The robot charges through three of these at its rear. A sprung pin on the dock presses on each and passes up to 20 A. The robot parks within 25 mm sideways and 6 mm in height of the ideal spot.

Take the datum at the contact's centre, on the outer face of the insulating panel it sits on. The panel is 3 thick and has a 13 mm hole at the centre and M4 clearance holes 17 to either side, for screws from behind. A metal bracket 4 thick backs the panel, with a window round these holes. The cable ends in a ring lug for M4, 8 wide, and must be clamped clear of the bracket.

The next contacts sit 30 above and below. The robot's skin is about 20 in front of the panel, and the contact has to stay behind it. Indoors, many dockings a day. We need 180 a year.

The parking error sets the face: 70 x 20 gives the pin 34 mm sideways and 9 in height before it meets the chamfer. With a pitch of 30, 10 mm of insulation stays between neighbours. The 12 mm thickness keeps the face 8 behind the skin.

I mill it from copper bar, which carries 20 A with little heat, and nickel plate it so the face stays bright under the pins. A 1 mm chamfer and 4 mm corners let a pin slide on.

A 12 mm boss on the back is 10 long. It passes panel and bracket, 7 together, and stands out 3. The lug is therefore clamped metal to metal, and the current does not depend on screws through plastic.

All three M4 threads are blind. Those at 17 either side are drilled 9.5 deep and leave 2.5 under the contact face, so the pins run on an unbroken surface.

The part in CadQuery (millimetres):

```python
"""Charge contact."""

import cadquery as cq

CONTACT_L, CONTACT_W, CONTACT_T, CONTACT_SCREWS, CONTACT_THREAD = 70, 20, 12, (-17, 17), 7.5
BOSS_D, BOSS_H = 12, 10  # reaches through panel and bracket, so that the cable's lug is clamped on copper


def screw_holes(radius, depth):
    return (
        cq.Workplane("XY")
        .pushPoints([(0, 0, -BOSS_H), *[(x, 0, 0) for x in CONTACT_SCREWS]])
        .cylinder(depth, radius, centered=(True, True, False))
    )


contact = (
    cq.Workplane("XY")
    .box(CONTACT_L, CONTACT_W, CONTACT_T, centered=(True, True, False))
    .edges("|Z")
    .fillet(4)
    .faces(">Z")
    .edges()
    .chamfer(1)
    .union(cq.Workplane("XY").circle(BOSS_D / 2).extrude(-BOSS_H))
    .cut(screw_holes(2, CONTACT_THREAD))
    .cut(screw_holes(1.65, CONTACT_THREAD + 2))
)

result = contact
```
